Rain gets into the open motor housing at the end of each arm of our multicopter, and must not run on into the arm tube, where the connectors are. We need a closure for the tube's outer end that also guides three leads through it. Quantity: 900 a year.

The tube's bore is 38.4 mm and its edge is a plain saw cut. Seen along the tube, all three leads lie 4 mm below its axis: a power lead of 3.5 mm diameter 7 mm to each side, and a signal lead of 2 mm in the middle. They must not chafe on metal under vibration. For service, some spare lead is drawn out through the closure and pushed back. There is no load beyond that. The closure may sit anywhere in the last 10 mm of tube.

This is a seal and a grommet in one, so it is a disc of EPDM rubber, which stands water and weather. It is 38.8 mm in diameter for a 38.4 mm bore. The 0.4 mm of squeeze holds it square and closes on the tube's wall, and a line of adhesive keeps it there when leads are drawn through.

Its three holes have the leads' own diameters, 3.5, 2 and 3.5 mm, so rubber touches each lead all round but still lets it slide. About 4 mm of rubber remains between neighbouring holes, enough not to tear.

At 3 mm thick it can be cut from sheet, outline and holes in one stroke of a steel-rule die. A moulded plug with lips would seal better under pressure, but there is none here, and it would need a mould.

The part in build123d (millimetres):

```python
"""Tube bung. Shuts the tube's outer end against rain from the motor housing, and is the leads' grommet. z runs along the tube, and x points down."""

from build123d import *

TUBE_D, TUBE_WALL = 40, 0.8
WAY_Z = -4
BUNG_T = 3
BUNG_GRIP = 0.4
AWG14 = 3.5
SIGNAL = 2
ARM_LEADS = [(AWG14, "red", -7), (SIGNAL, "white", 0), (AWG14, "black", 7)]  # at the tube's outer end: diameter, colour, place

with BuildPart() as bung:
    with BuildSketch():
        Circle((TUBE_D + BUNG_GRIP) / 2 - TUBE_WALL)
        for d, _, y in ARM_LEADS:
            with Locations((-WAY_Z, y)):
                Circle(d / 2, mode=Mode.SUBTRACT)
    extrude(amount=BUNG_T)

result = bung.part
```
